This insulating body holds 64 spring contacts on a circuit board, in two rows of 32 at 1.00 mm pitch, and guides a plug pressed down with up to 40 N; 500,000 a year must bear reflow at 260 °C and fit their board one way only. Measured up from the underside of the body's feet and out from the mid-plane, each contact enters from below, has a barbed root 0.66 x 0.18 mm, straight from 0.67 mm up with its back 0.90 mm out, a crown 0.35 mm wide and 0.47 mm out that may move 0.25 mm, a tip 5.07 mm up that swings from 1.01 to 1.31 mm out, and a tail along the board to 3.0 mm, its underside 0.05 mm below the feet. The plug has a blade of 32.0 x 1.3 mm reaching down to 2.0 mm, a shroud for a 32.2 x 3.5 mm body with ends 33.8 x 2.7 mm overall, end webs needing 1.3 mm gaps down to 3.5 mm, and a key needing a recess 1.3 mm wide and 0.3 mm deep at one end, down to 1.5 mm.

Reflow and the constant load in the seats point to PPS-GF40, injection moulded, with cells and slot open along the pull. The front wall is plain: a groove 0.15 mm deep in it, closed at both ends, 2.0 and 3.7 mm up, would catch the mould by 0.13 mm, too much for so stiff a plastic to spring over, and nothing here needs one.

The slot is 1.4 mm wide, so its ribs stop the blade once a crown has moved 0.70 - 0.47 = 0.23 mm. It has no draft, which keeps that stop the same at every depth. Each cell widens at the top to 1.37 mm from the mid-plane, clear of the swinging tip.

The floor reaches from 0.5 to 1.45 mm above the underside of the feet and grips each root over 0.78 mm, in a seat 0.01 mm tighter than the strip. Webs of 0.34 mm part the seats. A way through, 0.42 mm wide, lets the crown pass from below.

Feet at both ends and three standoffs between the rows back up the soldered tails, which take the push first. Pegs of 1.2 and 0.9 mm fix position and direction. The ends stand 0.15 mm above the rim to lead the shroud, and only one has the key recess.

The part in CadQuery (millimetres):

```python
"""Housing."""

from math import radians, tan
import cadquery as cq

PITCH, PER_ROW = 1.0, 32
BODY_L, BODY_W = 32.2, 3.5
GUIDE_L, GUIDE_W = 33.8, 2.7  # the narrow ends that lead the plug's shroud
SLOT_W, NOTCH_W, NOTCH_Z = 1.4, 1.3, 3.5
SLOT_L, FLOOR_Z = 32.2, 1.8  # the slot has no draft, so the blade's play is the same at every depth
KEYWAY = 0.3  # depth, in one end face; the other is plain, so that it stops the key of a reversed plug
HEIGHT, RIM_Z, STANDOFF, DRAFT = 5.3, 5.15, 0.8, 0.5
EAR_L, GUIDE_R, GUIDE_BEVEL = 0.9, 0.35, 0.25
BEVEL, BLEND = 0.2, 0.25
LENGTH, FOOT_L, FOOT_W, FOOT_H, FOOT_R = 35.9, 1.9, 6.0, 1.0, 0.15
PEG_X, PEG_D, PEG_H, PEG_BEVEL = 17.0, 1.2, 0.8, 0.2
KEY_PEG_D = 0.9  # thinner, so that the connector fits its board one way only
LEAD_IN_W, LEAD_IN_H = 0.15, 0.5
CELL_W, CELL_Y = 0.75, 1.37  # at the mouth
ROOM_Y, CHANNEL_W, CHANNEL_Y = 0.97, 0.6, 1.1  # the knee swings into a channel; at each rib the wall stays thick
FLARE_Z, TIP_ROOM_Z = 4.55, 4.8  # between these a cell widens to give the contact's tip room
KEEL_Z, SEAT_Z = 0.5, 1.45  # the floor hangs below the walls, to lengthen the contacts' seats
PASSAGE_W, PASSAGE_Y = 0.42, 0.25  # lets the crown through the floor, and leaves a lip of 0.12 on each side
PINCH, FUNNEL = 0.01, 0.05  # a seat is so much tighter than the strip, and so much wider at its mouth
PAD_L, PAD_W, PAD_PITCH, PADS = 3.0, 0.4, 8.0, 3
STRIP = 0.18
BEND_R = 3 * STRIP  # hard strip, bent along its rolling direction
SINK = 0.05  # the tails lie below the feet and standoffs, so that they meet the board first
ROOT_W, ROOT_Y = 0.66, 0.81
BACK_Y = ROOT_Y + STRIP / 2
ROOT_Z = BEND_R + STRIP - SINK
ON_BASE = (True, True, False)


def symmetric(right):
    """The corners of an outline, from those of its right half."""
    return right + [(-x, y) for x, y in reversed(right)]


body = (
    cq.Workplane(origin=(0, 0, STANDOFF))
    .rect(BODY_L, BODY_W)
    .extrude(RIM_Z - STANDOFF, taper=DRAFT)
    .faces(">Z")
    .edges("|X")
    .chamfer(BEVEL)
    .union(
        cq.Workplane(origin=(0, 0, KEEL_Z)).box(BODY_L, GUIDE_W, STANDOFF - KEEL_Z, centered=ON_BASE)
    )
)

# The room for two contacts that face each other, flared behind their tips
cell = cq.Workplane()
for z in (HEIGHT, SEAT_Z):
    draft = (HEIGHT - z) * tan(radians(DRAFT))
    room_x, room_y = CELL_W / 2 - draft, ROOM_Y - draft
    channel_x, channel_y = CHANNEL_W / 2 - draft, CHANNEL_Y - draft
    cell = (
        cell.copyWorkplane(cq.Workplane(origin=(0, 0, z)))
        .polyline(symmetric([
            (channel_x, -channel_y), (channel_x, -room_y), (room_x, -room_y),
            (room_x, room_y), (channel_x, room_y), (channel_x, channel_y),
        ]))
        .close()
    )
cell = cell.loft()

flare = cq.Workplane()
for z, back in ((FLARE_Z, BACK_Y), (TIP_ROOM_Z, CELL_Y), (HEIGHT, CELL_Y)):
    draft = (HEIGHT - z) * tan(radians(DRAFT))
    flare = flare.copyWorkplane(cq.Workplane(origin=(0, 0, z))).rect(CELL_W - 2 * draft, 2 * (back - draft))
cell = cell.union(flare.loft(ruled=True))


def opening(width, front):
    """A way through the floor, from front to BACK_Y, with a funnel at its mouth."""
    way = cq.Workplane()
    for z, ease in ((KEEL_Z, FUNNEL), (ROOT_Z, 0), (SEAT_Z, 0)):
        way = way.copyWorkplane(cq.Workplane(origin=(0, (front + BACK_Y) / 2, z))).rect(
            width + 2 * ease, BACK_Y - front + 2 * ease
        )
    return way.loft(ruled=True)


# A T-shaped way through the floor: the passage for the crown and the seat for the root, both with a funnel
seat = (
    opening(PASSAGE_W, PASSAGE_Y)
    .union(opening(ROOT_W, BACK_Y - STRIP + PINCH))
    .mirror("XZ", union=True)
)

# End guides, blended into the feet and standing proud of the rim
feet = (
    cq.Workplane()
    .rarray(LENGTH - FOOT_L, 1, 2, 1)
    .rect(FOOT_L, FOOT_W)
    .extrude(FOOT_H)
    .edges("|Z")
    .fillet(FOOT_R)
)
housing = (
    cq.Workplane(origin=(0, 0, STANDOFF))
    .placeSketch(cq.Sketch().rect(GUIDE_L, GUIDE_W).vertices().fillet(GUIDE_R))
    .extrude(HEIGHT - STANDOFF, taper=DRAFT)
    .faces(">Z")
    .edges()
    .chamfer(GUIDE_BEVEL)
    .union(feet)
    .edges(
        cq.selectors.BoxSelector(
            (-GUIDE_L / 2, -GUIDE_W / 2, FOOT_H - 0.01), (GUIDE_L / 2, GUIDE_W / 2, FOOT_H + 0.01)
        )
    )
    .fillet(BLEND)
    .cut(cq.Workplane(origin=(0, 0, RIM_Z)).box(GUIDE_L - 2 * EAR_L, BODY_W, HEIGHT, centered=ON_BASE))
    .union(body)
)

# Locating pegs
for x, d in ((-PEG_X, PEG_D), (PEG_X, KEY_PEG_D)):
    housing = housing.union(
        cq.Workplane(origin=(x, 0, -PEG_H)).circle(d / 2).extrude(PEG_H).edges("<Z").chamfer(PEG_BEVEL)
    )

# Standoffs, level with the feet
housing = housing.union(
    cq.Workplane().rarray(PAD_PITCH, 1, PADS, 1).rect(PAD_L, PAD_W).extrude(KEEL_Z)
)

# The slot, with a lead-in at each end
housing = housing.cut(
    cq.Workplane("XZ")
    .polyline(symmetric([
        (SLOT_L / 2, FLOOR_Z), (SLOT_L / 2, NOTCH_Z - LEAD_IN_H), (SLOT_L / 2 + LEAD_IN_W, NOTCH_Z),
    ]))
    .close()
    .extrude(SLOT_W / 2, both=True)
)

# Its mouth and the end notches, with the lead-in on ribs and guides
for width, reach in ((SLOT_W, SLOT_L / 2 + LEAD_IN_W), (NOTCH_W, LENGTH / 2)):
    housing = housing.cut(
        cq.Workplane("YZ")
        .polyline(symmetric([
            (width / 2, NOTCH_Z), (width / 2, HEIGHT - LEAD_IN_H), (SLOT_W / 2 + LEAD_IN_W, HEIGHT),
        ]))
        .close()
        .extrude(reach, both=True)
    )

# Keyway
housing = housing.cut(
    cq.Workplane(origin=(-GUIDE_L / 2, 0, FOOT_H + BLEND)).box(2 * KEYWAY, NOTCH_W, HEIGHT, centered=ON_BASE)
)

# Cells and seats
for room in (cell, seat):
    housing = housing.cut(cq.Workplane().rarray(PITCH, 1, PER_ROW, 1).eachpoint(room.val()))

result = housing
```
